The can holds the stator and inner shaft bearing of a small joint motor, takes its 1.2 N m reaction and leads its heat into the floor that it stands on, which has a 24 mm pilot bore, 3 mm deep, and four holes for M3 screws on a 35 mm circle. Measured up from that floor, a 19 × 5 mm bearing starts at 0.5 mm, the 60 mm stator stack spans 7.5 to 19.5 mm with windings (45.6 to 56.4 mm in diameter) 4.5 mm beyond each end, the 41.8 mm rotor starts at 6.5 mm, and the leads leave sideways at 20.5 mm through a 9 mm rubber bush, midway between two of the M3 holes. An end shield with a 60 mm spigot and four M2.5 screws on a 65 mm circle, one of them 22.5° anticlockwise from the leads as seen from above, closes it at 26 mm; the can stands in a 70.3 mm recess, and 400 are made a year.

Bearing and stator must share one axis, or the rotor's air gap becomes uneven. The can is therefore turned, with the 19.01 mm bearing seat and the 60.05 mm stator bore both cut from the open end. Aluminium 6061 carries the heat to the floor.

The stator is bonded against a shoulder of 58 mm bore, which also clears the windings. The outside is 70 mm, so the wall is about 5 mm and takes the shield's M2.5 threads.

The floor is 2 mm thick under the windings and leaves them 1 mm of air. In the middle it rises to 5.5 mm, which holds the bearing and gives the M3 screws enough thread, yet stays 1 mm below the rotor. A 23.96 mm spigot centres the can in its pilot bore. The lead hole is drilled from the side.

The part in OpenSCAD (millimetres):

```openscad
/* Motor can. The face of the floor that it stands on is at z = 3, so each z is 3 more than the height above that floor. */

$fn = 192;
eps = 0.01;

SEAT_6800 = 19.01;
CAN_D = 70;
CAN_Z = 3;
STACK_Z = 10.5;
LEADS_Z = 23.5;
SHIELD_Z = 29;
PITCH = 0.45;  // M2.5

// (diameter, z)
MOTOR_CAN = [
    [0, 0.5], [23, 0.5], [23.96, 1], [23.96, CAN_Z],
    [CAN_D, CAN_Z], [CAN_D, SHIELD_Z],
    [60.6, SHIELD_Z], [60.05, 28.7], [60.05, STACK_Z],
    [58, STACK_Z], [58, 5], [42, 5], [42, 8.5],
    [19.6, 8.5], [SEAT_6800, 8.2], [SEAT_6800, 3.5],
    [17, 3.5], [17, 2.5], [0, 2.5]
];

module circle_of(pcd, count, start = 0)
    for (k = [0 : count - 1])
        rotate([0, 0, start + 360 * k / count])
            translate([pcd / 2, 0, 0])
                children();

// Revolves (diameter, z) about the z axis.
module turned(profile)
    rotate_extrude()
        polygon([for (p = profile) [p[0] / 2, p[1]]]);

// Blind thread, down from z = 0; the tap drill goes three pitches further.
module tapped(m, pitch, depth) {
    translate([0, 0, -depth])
        cylinder(d = m, h = depth + eps);
    translate([0, 0, -depth - 3 * pitch])
        cylinder(d = m - pitch, h = 3 * pitch + eps);
}

difference() {
    turned(MOTOR_CAN);

    // can screws
    circle_of(35, 4, 45)
        translate([0, 0, CAN_Z - eps])
            cylinder(d = 3, h = 8.5 - CAN_Z + 2 * eps);

    // shield screws
    circle_of(65, 4, 22.5)
        translate([0, 0, SHIELD_Z])
            tapped(2.5, PITCH, 7);

    // way out for the leads
    translate([-36, 0, LEADS_Z])
        rotate([0, 90, 0])
            cylinder(d = 9, h = 8);
}
```
